- Closes the back of a bench evaporator and carries its connections. x from the chamber's centre, z from the bench, mm.
- Cabinet: x -143 to 397, z 15 to 570; lips flush at the back. M4 fixings: x -131, 177 and 385, each at z 70, 300 and 530; (0, 558), (293, 558), (-70, 28), (293, 28).
- Exhaust tube, 80 across, passes at (0, 80).
- Mains inlet (345, 90): body 27 x 31, M3 fixings 20 either side.
- Data socket M22 (250, 90); regulator M22 (260, 260); gas inlet M14 (365, 260).
- Lift knob, 36 across, at (0, 255), 135 inside; a hand must reach it after a power cut. Its cover fixes at x ±63, z 255.
- A fan draws 1000 L/min from the space left of x 189. Right of it, a 350 W supply needs cooling.
- Earth: pressed-in M4 stud at (300, 60).
- Plugging in: up to 30 N.
- 200 a year.

Thirteen fixings on the cabinet's lips hold this panel flat, so it needs no folds: 1.2 mm DC01, laser cut and powder coated. The gas inlet and the mains inlet, where people push, are each 45 mm from a screw. The data socket is 75 mm from one. Even midway between the console's side lips, 190 mm apart, 30 N would bend the sheet by only 0.017 x 30 x 190² / 33 200 = 0.6 mm, where 33 200 N mm is its plate stiffness.

The fan's air enters through 56 slots of 50 x 4 mm on the chamber side. They add up to 11 000 mm², so 1000 L/min passes at 0.0167 / 0.011 = 1.5 m/s. The console has 20 more slots in two groups, around z 160 and z 470, so that warm air can leave above and cool air enter below.

An opening of 110 x 90 mm, centred on the lift knob, lets a hand in. Holes of 4.2 mm beside it, and beside the mains inlet, take pressed-in M3 nuts, because the sheet is too thin to thread.

The exhaust tube has an 82 mm hole, 1 mm clear all round, so the panel slips over it. The 4.5 mm screw holes allow for small errors between the welded parts behind.

The model, in CadQuery:

```python
"""Rear panel."""

import cadquery as cq

T = 1.2  # sheet
LEFT = -143
SPLIT = 189
RIGHT = 397
SILL, TOP, REAR = 15, 570, 399
CONSOLE_X = (SPLIT + RIGHT) / 2
VENT, VENT_PITCH = (50, 4), (60, 12)
SPIGOT_D = 80
FAN_Z = 80
MANIFOLD = (136, 136, 16)
MANIFOLD_Z = 465
CARRIAGE_Z = MANIFOLD_Z + MANIFOLD[2]
CARRIAGE_T = 8
LIFT_PLATE = (136, 50, 10)
STROKE = 145
BUSH_L = 45
BUSH_FLANGE = 5
RUN = STROKE + 4
BUSH_Z = CARRIAGE_Z + CARRIAGE_T + BUSH_FLANGE / 2 - BUSH_L / 2
FOOT_Z = BUSH_Z - RUN - LIFT_PLATE[2]
HATCH, HATCH_Z, HATCH_LAP = (110, 90, 5), FOOT_Z - 55, 16  # gives a hand the motor's knob when the power is off

# Places on the panel, as (x, z)
MAINS_AT, DATA_AT = (345, 90), (250, 90)
GAS_AT, REGULATOR_AT = (365, 260), (260, 260)
EARTH = (300, 60)
REAR_SCREWS = [(x, z) for x in (LEFT + 12, SPLIT - 12, RIGHT - 12) for z in (70, 300, 530)]
REAR_SCREWS += [(0, TOP - 12), (CONSOLE_X, TOP - 12), (-70, SILL + 13), (CONSOLE_X, SILL + 13)]
MAINS_SCREWS = [(MAINS_AT[0] + x, MAINS_AT[1]) for x in (-20, 20)]
HATCH_SCREWS = [(s * (HATCH[0] + HATCH_LAP) / 2, HATCH_Z) for s in (-1, 1)]


def wall(x=0, z=0):
    return cq.Workplane("XZ", origin=(x, REAR, z))


def rounded(x, z, size):
    """A rectangle (width, height, corner radius), as thick as the sheet."""
    return wall(x, z).rect(size[0], size[1]).extrude(-T).edges("|Y").fillet(size[2])


def vents(x, z, columns, rows):
    return wall(x, z).rarray(*VENT_PITCH, columns, rows).slot2D(*VENT).extrude(-T)


panel = (
    rounded((LEFT + RIGHT) / 2, (SILL + TOP) / 2, (RIGHT - LEFT, TOP - SILL, 2))
    .cut(vents(CONSOLE_X, 160, 2, 5))
    .cut(vents(CONSOLE_X, 470, 2, 5))
    .cut(vents((LEFT + SPLIT) / 2, 440, 4, 14))  # lets in the air that the fan draws
    .cut(rounded(*MAINS_AT, (28, 32, 2)))
    .cut(rounded(0, HATCH_Z, HATCH))
)

for places, d in (
    ([(0, FAN_Z)], SPIGOT_D + 2),
    ([GAS_AT], 14.3),
    ([REGULATOR_AT, DATA_AT], 22.3),
    (REAR_SCREWS, 4.5),
    (MAINS_SCREWS + HATCH_SCREWS, 4.2),
    ([EARTH], 4),
):
    panel = panel.cut(wall().pushPoints(places).circle(d / 2).extrude(-T))

result = panel
```
